A folding nose of 1.4 kg and 505 mm length turns through 91 degrees on a 20 mm hinge tube, and two of these pieces hold that tube in the corner of a sack truck's platform, with enough friction that the nose stays up yet moves with 30 N at its tip. From the corner of floor plate and rear wall, the tube's axis is 10 mm ahead of the wall and 13.2 mm above the plate; the wall is 53 mm high and has two 9 mm holes 42 mm up, 29 mm apart. Measured from midway between the holes, the nose's feet leave 27.2 mm free on the outboard side and 39.3 mm inboard. A load on the nose's tip lifts the tube with 294 N at each piece; 40,000 a year, outdoors.

The piece has to clamp lightly and go on clamping as it wears. It is a 3 mm S355 strip, 52 mm wide, blanked and bent in a progressive die: a tab for two bolts, a knee, and a hook round the tube's top, front and underside. The 3 mm just fits under the tube.

The tab leans 3 degrees, so only its top edge touches the wall. The bolts pull 10.8 mm below that edge and the hook sits 40 mm below it, so 1,670 N at the bolts puts about 450 N on the tube. With friction of 0.2 on both sides of the tube, the pair resists with about 7 N at the nose's tip. Lifting the nose's weight adds as much. Both need a test.

Across the holes the tab sees 450 x 29.2 / 51 = 258 MPa, too much for S235. The hook's 10.2 mm radius leaves room for paint. Its width leaves 1.2 mm to the outboard foot.

The model, in CadQuery:

```python
"""Strap. A tab for two bolts, a knee, and a hook about the origin that goes round the front of the hinge tube.

The tab is drawn upright; in place its top leans towards the wall by STRAP_LEAN.
BOLT_Z and HINGE_Z are heights above the underside of the floor plate, PLATE_T below its top.
"""

from math import cos, radians, sin, tan
import cadquery as cq

PLATE_T = 4
HINGE_D = 20
STRAP_W = 52
STRAP_H = 40
STRAP_T = 3
STRAP_CORNER = 2
KNEE_R, KNEE_ANGLE = 4.5, 80
STRAP_LEAN = 3  # only the tab's top edge bears on the flange, so the bolts lever the hook onto the tube: about 450 N, with 2 mm of take-up
HOOK_R = HINGE_D / 2 + 0.2  # with room for the coat
HOOK_BACK = HINGE_D - HOOK_R  # from the flange to the hook's centre: it bears on the front of the tube
BOLT_Z = 46
BOLT_PITCH = 29
BOLT_HOLE = 9
HINGE_Z = PLATE_T + STRAP_T + HOOK_R
TAB_BACK = (HOOK_BACK - STRAP_H * sin(radians(STRAP_LEAN))) / cos(radians(STRAP_LEAN))  # the strap's sizes run from the hook's centre
TAB_HOLE = (BOLT_Z - HINGE_Z) / cos(radians(STRAP_LEAN)) + (TAB_BACK - STRAP_T / 2) * tan(radians(STRAP_LEAN))
STRAP_RUN = (TAB_BACK - STRAP_T - KNEE_R + (HOOK_R + STRAP_T + KNEE_R) * cos(radians(KNEE_ANGLE))) / sin(radians(KNEE_ANGLE))
KNEE_Z = (HOOK_R + STRAP_T + KNEE_R) * sin(radians(KNEE_ANGLE)) + STRAP_RUN * cos(radians(KNEE_ANGLE))

c, s = cos(radians(KNEE_ANGLE)), sin(radians(KNEE_ANGLE))
knee_y = TAB_BACK - STRAP_T - KNEE_R  # the knee's centre
knee_out = KNEE_R + STRAP_T
hook_out = HOOK_R + STRAP_T

part = (
    cq.Workplane("YZ")
    .moveTo(TAB_BACK, STRAP_H)
    .lineTo(TAB_BACK, KNEE_Z)
    .tangentArcPoint((knee_y + knee_out * c, KNEE_Z - knee_out * s), relative=False)
    .lineTo(-HOOK_R * c, HOOK_R * s)
    .threePointArc((-HOOK_R, 0), (0, -HOOK_R))
    .lineTo(0, -hook_out)
    .threePointArc((-hook_out, 0), (-hook_out * c, hook_out * s))
    .lineTo(knee_y + KNEE_R * c, KNEE_Z - KNEE_R * s)
    .tangentArcPoint((TAB_BACK - STRAP_T, KNEE_Z), relative=False)
    .lineTo(TAB_BACK - STRAP_T, STRAP_H)
    .close()
    .extrude(STRAP_W / 2, both=True)
)
part = part.edges("|Y").edges(">Z").fillet(STRAP_CORNER)
part = part.edges("|Z").edges("<Z").fillet(STRAP_CORNER)

result = (
    part.copyWorkplane(cq.Workplane("XZ", origin=(0, TAB_BACK - STRAP_T, 0)))
    .pushPoints([(side * BOLT_PITCH / 2, TAB_HOLE) for side in (-1, 1)])
    .hole(BOLT_HOLE, STRAP_T)
)
```
